Closes the cable gland at the back of a solar connector. Turned by hand and finished with a wrench to 1.5 N m, it clamps the wire and then stays put outdoors for years. Positions run back from the end of the housing's thread.

- Housing: male thread 15 x 1.5 mm, 11.5 mm long, ending in front at a collar 18.8 mm across.
- Clamp ring on the thread's end: a flange 13 mm across with its rear face at 1.5 mm, and six fingers, 9.2 mm across outside, ending at 7.6 mm. Their tips must be pressed inward by 0.6 mm.
- The nut must seat on the flange, not on the collar.
- Wire: 3.66 mm across, passing through; up to 80 N of pull comes through the fingers.
- At most 22 mm across. V-0, insulating, light.
- Two per cable, 400,000 a year.

Seating decides the lengths. The thread room is 12 mm deep, and the flange's rear face lies 13 mm behind the housing's collar. So the ledge lands on the flange while a 1 mm gap stays open at the collar.

Behind the ledge a cone, 4.2 mm long, narrows from 11.8 to 7.4 mm. At the finger tips it is 8.0 mm across, which presses each of them in by 0.6 mm.

Flame-retardant polycarbonate insulates and keeps the nut near 3 g. Outside it matches the collar's 18.8 mm, then rounds down to 16.2 mm at the closed end. The wall over the thread is 1.9 mm, or 1.1 mm under the flutes.

It is moulded on a core that unscrews. Twelve flutes, 2.4 mm wide and 0.75 mm deep, serve twice: they give fingers a grip, and they keep the nut from turning with the core. They run out at the closed end, so the cavity draws off them.

The part in CadQuery (millimetres):

```python
"""Cap nut; y = 0 is its open end, and its closed end lies toward -Y. Once it is seated, the housing's thread ends at y = -10.5."""

from math import radians, tan
import cadquery as cq

DRAFT = 0.5
SLOPE = tan(radians(DRAFT))
PLAY = 0.1
BODY_D = 18.8
THREAD_D = 15
NUT_L = 20.5
NUT_BAND = 6
NUT_TAPER_L = 9
NUT_END_D = 16.2
NUT_END_R = 1.2
NUT_HOLE_D = 7.4
FLUTES = 12
FLUTE_W = 2.4
FLUTE_DEPTH = 0.75
NUT_THREAD_L, NUT_CORE_D, NUT_FLOOR, CONE_L = 12, 12, 1.8, 4.2

r, floor = BODY_D / 2, NUT_FLOOR - NUT_L

outline = (
    cq.Workplane("XY")
    .moveTo(r, 0)
    .lineTo(r - (NUT_L - NUT_TAPER_L) * SLOPE, NUT_TAPER_L - NUT_L)
    .tangentArcPoint((NUT_END_D / 2, -NUT_L), relative=False)
    .lineTo(NUT_HOLE_D / 2, -NUT_L)
    .lineTo(NUT_HOLE_D / 2, floor)
    .lineTo(NUT_CORE_D / 2 - PLAY, floor + CONE_L)
    .lineTo(NUT_CORE_D / 2, -NUT_THREAD_L)
    .lineTo(THREAD_D / 2, -NUT_THREAD_L)
    .lineTo(THREAD_D / 2, 0)
    .close()
)
section = (
    cq.Sketch()
    .face(outline.val())
    .vertices(cq.selectors.NearestToPointSelector((NUT_END_D / 2, -NUT_L, 0)))
    .fillet(NUT_END_R)
)
nut = cq.Workplane("XY").placeSketch(section).revolve(360, (0, 0, 0), (0, 1, 0))

# each flute widens by the draft towards the end of the nut
flute_l = NUT_L - NUT_BAND
flute_h = FLUTE_DEPTH + 1
more = 2 * flute_l * SLOPE
flute = (
    cq.Workplane("XZ", origin=(0, -NUT_BAND, r - FLUTE_DEPTH + flute_h / 2))
    .rect(FLUTE_W, flute_h)
    .workplane(offset=flute_l)
    .rect(FLUTE_W + more, flute_h + more)
    .loft(ruled=True)
)
for k in range(FLUTES):
    nut = nut.cut(flute.rotate((0, 0, 0), (0, 1, 0), k * 360 / FLUTES))

result = nut
```
